Ahead of a robot's nose wall, a pair of arms carries a 30 mm square cross bar that people lean on, and 20 arms are needed each year. All distances run forward from the wall: the bar's rear face is at 245 mm and its centre at 260 mm, an M8 screw on the arm's axis projects 15 mm, a gusset under the arm is 58 mm long with M6 screws at 19 and 45 mm, and an angle beside the arm takes an M6 screw at 226 mm. When someone puts 250 N on the very end of the bar, the nearer arm gets 663 N, up or down, at the bar's centre.

All fixings but one sit on this arm's side faces, and the last is on its axis. A 30 × 30 slotted profile in 6063 serves them all: slot nuts take the gusset and the angle without drilling, and its 6.8 mm core hole is already the tapping size for M8. The shop saws it to 245 mm and taps one end 19 mm deep, 4 mm more than the screw needs.

The gusset stiffens the root. An arm pushed down rests on it right to its end, but one pulled up is held only as far as the last screw, at 45 mm, so the worst section is there. There the moment is 663 N × 215 mm = 143 Nm. With a section modulus of 2,005 mm³ this gives 71 MPa, under half of the alloy's yield. A solid bar would be heavier and would need each cross hole drilled and tapped.

The part in FreeCAD (millimetres):

```python
"""Bar support."""

import FreeCAD as App
import Part
from FreeCAD import Vector

SIDES = (-1, 1)  # left, right
NOSE_Y = 88
PROFILE, PROFILE_R, CORE_D, VOID_D, VOID_AT = 30, 2, 6.8, 3.8, 11.6
SLOT = [(4.1, 15), (4.1, 12.8), (8.25, 12.8), (8.25, 9.5), (4.75, 6)]  # half a slot
HALF = PROFILE / 2
BAR_Y = -172
SUPPORT_THREAD = 19
SUPPORT_L = NOSE_Y - BAR_Y - HALF


def corners(centre, span):
    return [(centre[0] + s * span[0] / 2, centre[1] + e * span[1] / 2) for s in SIDES for e in SIDES]


def rod(d, z0, z1, x=0, y=0):
    return Part.makeCylinder(d / 2, z1 - z0, Vector(x, y, z0))


def prism(points, height):
    """Extrudes an outline along its plane's normal."""
    outline = [Vector(x, y, 0) for x, y in points]
    return Part.Face(Part.makePolygon(outline + outline[:1])).extrude(Vector(0, 0, height))


def profile_outline():
    """The section's corners; the four outer ones are rounded."""
    side = [(HALF, HALF), *SLOT, *[(-u, v) for u, v in SLOT[::-1]]]
    out = []
    for _ in range(4):
        out += side
        side = [(-y, x) for x, y in side]
    return out


PROFILE_VOIDS = corners((0, 0), (2 * VOID_AT, 2 * VOID_AT))
length = SUPPORT_L
thread = SUPPORT_THREAD

bar = prism(profile_outline(), length)
outer = [
    e for e in bar.Edges
    if abs(abs(e.CenterOfMass.x) - HALF) < 0.01 and abs(abs(e.CenterOfMass.y) - HALF) < 0.01
]
bar = bar.makeFillet(PROFILE_R, outer)
bar = bar.cut(rod(CORE_D, 0, length))
for x, y in PROFILE_VOIDS:
    bar = bar.cut(rod(VOID_D, 0, length, x, y))
bar = bar.cut(rod(8, 0, thread))

result = bar
Part.show(result)
```
